Wheel axle for a sewer crawler, four in each, so 600 a year. Stations in mm from the vehicle's centre plane, outward.

- Bevel wheel with a 12 mm hexagon bore, 21 to 32.9, held by an M5 screw and washer from inside.
- Two 6002 bearings (15 mm bore) at 33 to 42 and 55 to 64. The outer one is pressed onto the bare axle from inside.
- Two pressure seals for a 20 mm shaft, 64.5 to 78.5. They are fitted last, from outside, and see gritty sewage on one side and 1 bar of air on the other.
- Wheel carrier: 15 mm bore from 98 to 111, then a slot 12.1 wide to 121. One M8 bolt with a washer pulls it on.

The wheel's middle is at 117. Allow 900 N across it, which is five times the whole crawler's weight on one wheel, and 10 N m of torque, 15 at the peak, at up to 28 rpm.

The worst bending is at the outer bearing: 900 N x 57.5 mm on a 15 mm shaft gives 156 MPa. Stainless 316 yields at about 205 and stands up to sewage, but it is soft, and grit under a seal lip would groove it. So I turn it, grind the seal track to 19.95 and hard-chrome it up to 20.00.

The diameters step so that everything goes on from its own end. The 15 mm journal stops against the 20 mm track at 64, where the outer bearing seats. The inner end is milled to an 11.9 hexagon, whose corners pass through the bearings.

The seals come from outside, over the 15 mm stub. A 20° cone from 17.7 up to the track spreads their lips without cutting them.

Two flats, 12 apart, drive the wheel. The stub ends at 120.5, half a millimetre inside the carrier, so that the M8 bolt clamps the carrier and not the axle's tip.

CAD program (CadQuery, mm):

```python
"""Axle."""

import math
import cadquery as cq

TRACK = 234
LEAD_IN = 0.5
MOUTH = 0.3
SLIP = 0.015
JOURNAL_FIT = 0.006
CHROME = 0.025  # the hard chrome on the seal track alone: it is ground under size by this all round, and plated to size
B6002 = (15, 32, 9)
AXLE_BEARINGS = (33, 55)
AXLE_SEAL = (20, 35, 7)
SEAL_CONE = (17.7, 20)
AXLE_TRACK = AXLE_SEAL[0] - 2 * CHROME
CROWN_SEAT, CROWN_HEX, END_PLAY = 21, 12, 0.1
STUB_D = 15
STUB_START = 98
FLATS_START = 111
FLATS = 12
RIM_WEB = 4
GAP = 0.5
SPACER_END = TRACK / 2 + RIM_WEB
PITCH = {2: 0.4, 2.5: 0.45, 3: 0.5, 4: 0.7, 5: 0.8, 8: 1.25}
CORE = {2: 1.6, 2.5: 2.05, 3: 2.5, 4: 3.3, 5: 4.2, 8: 6.8}
POINT = math.tan(math.radians(20))  # a 140 degree drill's point


def turned(points):
    """The (radius, z) outline revolved about Z."""
    return cq.Workplane("XZ").polyline(points).close().revolve(360, (0, 0, 0), (0, 1, 0))


def drilled(d, depth):
    """Blind holes that end in the drill's point."""
    return turned([(0, 0), (d / 2, 0), (d / 2, -depth), (0, -depth - d / 2 * POINT)])


def thread_depths(d, engaged):
    """How deep the tap and the drill go for a screw that reaches so far in."""
    return engaged + 1.6 * PITCH[d], engaged + 3.2 * PITCH[d]


def tapped(d, engaged):
    tap, drill = thread_depths(d, engaged)
    return drilled(CORE[d], drill).union(cq.Workplane("XY").circle(d / 2).extrude(-tap))


AXLE_START, AXLE_STEP, AXLE_COLLAR = CROWN_SEAT + 0.2, AXLE_BEARINGS[0] - END_PLAY, AXLE_BEARINGS[1] + B6002[2]
TRACK_END = STUB_START - (AXLE_TRACK - SEAL_CONE[0]) / 2 / math.tan(math.radians(SEAL_CONE[1]))


def axle_blank():
    tip, journal = SPACER_END - 0.5, (B6002[0] + JOURNAL_FIT) / 2
    stub = STUB_D / 2 - SLIP
    blank = turned([
        (0, AXLE_START),
        (journal - MOUTH - 0.9, AXLE_START),
        (journal - MOUTH, AXLE_START + 0.9),
        (journal - MOUTH, AXLE_STEP),
        (journal, AXLE_STEP + MOUTH),
        (journal, AXLE_COLLAR),
        (AXLE_TRACK / 2 - MOUTH, AXLE_COLLAR),
        (AXLE_TRACK / 2, AXLE_COLLAR + MOUTH),
        (AXLE_TRACK / 2, TRACK_END),
        (SEAL_CONE[0] / 2, STUB_START),
        (stub, STUB_START),
        (stub, tip - LEAD_IN),
        (stub - LEAD_IN, tip),
        (0, tip),
    ])
    return (
        blank
        .cut(tapped(5, 9).rotate((0, 0, 0), (1, 0, 0), 180).translate((0, 0, AXLE_START)))
        .cut(tapped(8, 14).translate((0, 0, tip)))
    )


crown_hex = (
    cq.Workplane("XY", origin=(0, 0, AXLE_START))
    .circle(STUB_D)
    .polygon(6, CROWN_HEX - 0.1, circumscribed=True)
    .extrude(AXLE_STEP - AXLE_START)
    .rotate((0, 0, 0), (0, 0, 1), 30)
)
flats = (
    cq.Workplane("XY", origin=(0, 0, FLATS_START - GAP))
    .pushPoints([(0, way * (FLATS / 2 + STUB_D) / 2) for way in (-1, 1)])
    .rect(2 * STUB_D, STUB_D - FLATS / 2)
    .extrude(SPACER_END)
)

result = axle_blank().cut(crown_hex).cut(flats)
```
